A robot's wrist hangs from one crossed roller bearing, whose outer race has to be clamped from below while the oil above it is kept in. Measure down from the housing's seat face. The race, 90 mm outside, sits in a 90 mm bore and ends 5 mm above that face. Six M4 threads lie on a 106 mm circle, starting at 30°. The housing's skirt leaves 120 mm of width, and the turning wrist begins 16 mm down. The hollow shaft's track is 70 mm, for a bought seal 70 × 85 × 8 mm. The load is 0.5 kN downward with 90 N m of tilting, and hose water comes from below. The robot has one such place; 400 a year are made.

To clamp the race, the ring must touch it before it touches the housing. The 89.96 mm spigot is therefore 5.15 mm long, which leaves 0.15 mm at the seat face for the screws to pull on. The worst screw carries 4 × 90 / (6 × 0.106) = 570 N from tilting and about 85 N from the direct load, modest for an M4.

I turn it from 6061-T6 tube and anodise it. The flange is 117 mm across and 9.85 mm thick, enough for the seal in an 85 mm bore, 8 mm deep; above it the bore narrows to 81 mm as a stop. Screw heads sit in counterbores clear of the wrist.

Because of the gap, the face alone can't seal. A groove 1.95 mm deep takes a 2.5 mm O-ring, which is still squeezed by 16 %.

CAD program (CadQuery, mm):

```python
"""Bearing ring, the way up that it's fitted: z points up, and the housing's seat face is at z = -40."""

import cadquery as cq

CLEAR = {3: 3.4, 4: 4.5, 5: 5.5, 6: 6.6, 8: 9, 10: 11, 16: 17.5}
LEAD = 0.5  # lead-in on shafts and bores
GROOVE_WIDTH = 3.4
GROOVE_DEPTH = 1.95
MAIN_BEARING = (-35, -22)
RING_SEAT = -40
CLAMP_GAP, BEARING_RING_CORD = 0.15, 47.25  # the gap lets the screws clamp the crossed roller bearing's rings

# Half section as (r, z)
ring = (
    cq.Workplane("XZ")
    .polyline([
        (117 / 2, -50),
        (117 / 2, RING_SEAT - CLAMP_GAP),
        (89.96 / 2, RING_SEAT - CLAMP_GAP),
        (89.96 / 2, MAIN_BEARING[0]),
        (81 / 2, MAIN_BEARING[0]),
        (81 / 2, -42),
        (85 / 2, -42),
        (85 / 2, -50),
    ])
    .close()
    .revolve(360, (0, 0), (0, 1))
)

# Square outside corners: the end faces, the largest diameter and the smallest bore
corners = (
    cq.selectors.StringSyntaxSelector("<Z or >Z")
    + cq.selectors.RadiusNthSelector(0)
    + cq.selectors.RadiusNthSelector(-1)
)
ring = ring.edges(corners).chamfer(LEAD)

# Screws, their heads sunk from below
ring = (
    ring.faces("<Z")
    .workplane(origin=(0, 0, -50))
    .polarArray(106 / 2, 30, 360, 6)
    .cboreHole(CLEAR[4], 8, 4.5)
)

# An O-ring's groove
groove = (
    cq.Workplane("XY", origin=(0, 0, RING_SEAT - CLAMP_GAP))
    .circle(BEARING_RING_CORD + GROOVE_WIDTH / 2)
    .circle(BEARING_RING_CORD - GROOVE_WIDTH / 2)
    .extrude(-GROOVE_DEPTH)
)

result = ring.cut(groove)
```
